- Carries the ratings and lead colours of a small chassis-mounted transformer, readable by the installer from above.
- Goes on the top of a zinc-plated steel frame. The flat there is 47.8 × 23.8 mm; beyond it the sheet bends down on all sides.
- Applied last, over a thin coat of baked varnish.
- The frame gets warm, perhaps 70 °C, for years. Indoor air, some handling during installation.
- 7 mm of height is free above the frame.
- 100,000 a year.

The label has to stay flat and stuck on a warm surface for the life of the unit, so it is adhesive polyester film, 0.1 mm thick; paper would suffer more from heat and handling.

At 41 × 20.5 mm it uses most of the flat for print. It still stays 3.4 mm from the bends at the ends and over 1.6 mm from those at the sides, which allows for hand placing. An edge that ran over a bend would spring up. The corners have a 2 mm radius, since a sharp corner is the first place to peel when a hand brushes it.

The outline is a simple die-cut, with no holes or notches to line up.

The model, in FreeCAD:

```python
"""Label."""

import FreeCAD as App
import Part
from FreeCAD import Vector

LABEL_W = 41
LABEL_L = 20.5
LABEL_R = 2
LABEL_T = 0.1
width = LABEL_W
length = LABEL_L
thickness = LABEL_T
radius = LABEL_R

patch = Part.makeBox(width, length, thickness, Vector(-width / 2, -length / 2, 0))
corners = [
    e
    for e in patch.Edges
    if abs(e.Vertexes[0].Z - e.Vertexes[-1].Z) > thickness / 2
]
patch = patch.makeFillet(radius, corners)

result = patch
Part.show(result)
```
